At full lift with the load shifted sideways, one foot roller of a mast's middle section is pushed across with 16 kN. Design the foot tie that shares this between the section's two rails and keeps them square.

Datum: x from the load axle, forward to the forks; y from the centreline; z from the floor with the mast down.

- The rails' front flanges lie at x = 172 to 187, |y| = 253 to 331, and begin at z = 90. The foot rollers are centred at x = 100, z = 130.
- The inner section slides past behind, its rails up to x = 169. Its foot rollers run in the middle rails' tracks, from |y| = 252 outward, and reach x = 171.85.
- The forks' backs come to x = 213 at full forward tilt.
- The lowest part of the carriage above is at z = 180; the mast's foot plate below ends at z = 70.

One for each truck, 100 a year. Painted, indoors.

The tie has to lie in front of the flanges, because the inner section fills the space behind. I make it one flame-cut piece of S355, 90 mm high and 650 long, welded across both flanges.

Between the rails it is 35 mm thick, from x = 172 to 207. At each end a 15 mm step lets it lap over the flange with 20 mm. The thick part thus sits between the flanges, which locates the rails for welding, and still clears the inner rails by 3 mm. Flame-cutting 90 mm steel is true only to a millimetre or two, so the two shoulders that meet the flanges' edges are cut with 3 mm to spare and milled to 506 mm apart. The back corners there have a 5 mm bevel over their full height, because square ones overlap the rims of the inner section's foot rollers by 1 mm in y, with only about 0.15 mm between them in x. Bevelled, they clear the rollers by at least 2.9 mm, and 10 mm of each shoulder is left to meet its flange's edge. The bevels stay free of weld. The ends stop 6 mm short of the flanges' outer edges, which leaves a ledge for the fillet weld.

It stands from z = 80 to 170, with its middle 5 mm from the rollers' centre height. But its lapped ends lie 97 mm ahead of the rollers' centres, so half of the 16 kN also bends them, with about 8 kN x 97 mm = 780 N m. Over 90 x 20² / 6 = 6,000 mm³ that is 129 MPa, and the direct force over 20 x 90 mm adds 4 MPa. S355 this thick yields at 315 MPa, so the ends hold. The height is there for stiffness against racking.

The part in OpenSCAD (millimetres):

```openscad
// Middle tie.
// Welded across the front flanges, under the carriage; the inner section passes
// behind it on its way in. Drawn with its underside on z = 0, which is 80 above the floor.

$fn = 96;

RAIL_X = 100;
STAGGER = 18;
TRACK = 108;
FLANGE_T = 15;
FLANGE_W = 78;
WEB_T = 14;
RAIL_D = TRACK + 2 * FLANGE_T;
MID_X = RAIL_X + STAGGER;
MAST_Y = 349;
WEB_GAP = 35;
MID_Y = MAST_Y - FLANGE_T - WEB_GAP - WEB_T / 2;
FOOT_TIE = [20, 80, 90, 5];  // the middle section's: how far it stands ahead of the rails, its underside, its height, the bevel that keeps its back corners off the inner section's foot rollers

// An outline that is symmetric about y = 0, from its half.
function mirrored(corners) = concat(
    corners,
    [for (i = [len(corners) - 1 : -1 : 0]) [corners[i][0], -corners[i][1]]]
);

// The rounding of an outline's corner at +x, +y, from its +y side to its +x side.
function rounded(x, y, r) =
    [for (i = [0 : $fn / 4]) let (a = 90 - i * 360 / $fn) [x - r + r * cos(a), y - r + r * sin(a)]];

module middle_tie() {
    back = MID_X + TRACK / 2;
    face = MID_X + RAIL_D / 2;
    edge = FLANGE_W / 2;

    linear_extrude(height = FOOT_TIE[2])
        polygon(mirrored(concat(
            [
                [back, MID_Y - edge - FOOT_TIE[3]],
                [back + FOOT_TIE[3], MID_Y - edge],
                [face, MID_Y - edge],
                [face, MID_Y + edge - 6]
            ],
            rounded(face + FOOT_TIE[0], MID_Y + edge - 6, 8)
        )));
}

middle_tie();
```
